This part hangs under an aluminium turntable, 22 mm thick, and ends the turntable's swing 166.5° either way from the middle. Radii are from the turning axis. Under the turntable is 38 mm of height above a fixed table. On the table, opposite the part's middle position, stands a steel stop, 25.4 mm high: a radial tongue 20 mm wide, with a urethane buffer 12 mm thick on each side, centred at radius 126 mm and 12.7 mm above the table. The stop's broad back begins at radius 142 mm, and a reducer fills everything within 111 mm. A buffer is struck with up to 9 kN and must be met squarely, or it tears. Sixty robots a year each take one.

The part has to pass over the stop and still strike the buffers beside its tongue. So it has a flat flange with a wedge below it.

The flange is 11 mm thick, which leaves 1.6 mm above the stop. The wedge reaches 34.9 mm down, 3 mm clear of the table, and lies between radii of 113.3 and 138.7 mm.

At 166.5° the part is 13.5° short of the tongue's line. Each side of the wedge leans by that angle, so it lies flat on the buffer. The wedge is therefore 9 mm thick inside and 21 outside.

The blow bends it at the flange with 9000 N x 14.3 mm, about 160 MPa at the thick end. C45 takes that; the part is sawn from flat bar and the wedge milled.

The flange is 60 mm wide for two M8 threads, 40 mm apart. A 10 mm dowel between them takes the sideways force.

CAD program (OpenSCAD, mm):

```openscad
// Swing dog. Hangs under the turntable; its flange passes over the stop.
//
// x runs out from the turning axis; z = 0 is the turntable's underside, 38 mm above the table.

$fn = 96;
eps = 0.01;

PLATE_25 = 25.4;
PLATE_35 = 34.925;
DOWEL_FIT = 0.02;

function both(size, middle = 0) = [middle - size / 2, middle + size / 2];

DOG_RADIUS = 126;
SWING_BUFFER = [25, 12];
SWING_TOUCH = 166.5;
SWING_TONGUE = 20;
SWING_DOG = [PLATE_25, 60, PLATE_35];
SWING_DOG_FLANGE = 11;
SWING_DOG_SCREWS = [for (y = [-20, 20]) [DOG_RADIUS - 2, y]];

DOG_DOWEL = [10, 30];

// Half the thickness of the swing dog, whose sides lie flat on the buffers when they meet.
function dog_wedge(x) =
    let (angle = 180 - SWING_TOUCH)
    x * tan(angle) - (SWING_TONGUE / 2 + SWING_BUFFER[1]) / cos(angle);

SWING_DOG_X = both(SWING_DOG[0], DOG_RADIUS);

module flange() {
    translate([SWING_DOG_X[0], -SWING_DOG[1] / 2, -SWING_DOG_FLANGE])
        cube([SWING_DOG[0], SWING_DOG[1], SWING_DOG_FLANGE]);
}

module wedge() {
    x0 = SWING_DOG_X[0];
    x1 = SWING_DOG_X[1];
    translate([0, 0, -SWING_DOG[2]])
        linear_extrude(SWING_DOG[2] - SWING_DOG_FLANGE + eps)
            polygon([
                [x0, -dog_wedge(x0)],
                [x1, -dog_wedge(x1)],
                [x1, dog_wedge(x1)],
                [x0, dog_wedge(x0)]
            ]);
}

// A hole from the top face down.
module drill(d, point, depth) {
    translate([point[0], point[1], -depth])
        cylinder(d = d, h = depth + eps);
}

difference() {
    union() {
        flange();
        wedge();
    }
    for (p = SWING_DOG_SCREWS)
        drill(8, p, SWING_DOG_FLANGE + eps);
    drill(DOG_DOWEL[0] + DOWEL_FIT, [DOG_RADIUS, 0], SWING_DOG_FLANGE + 2);
}
```
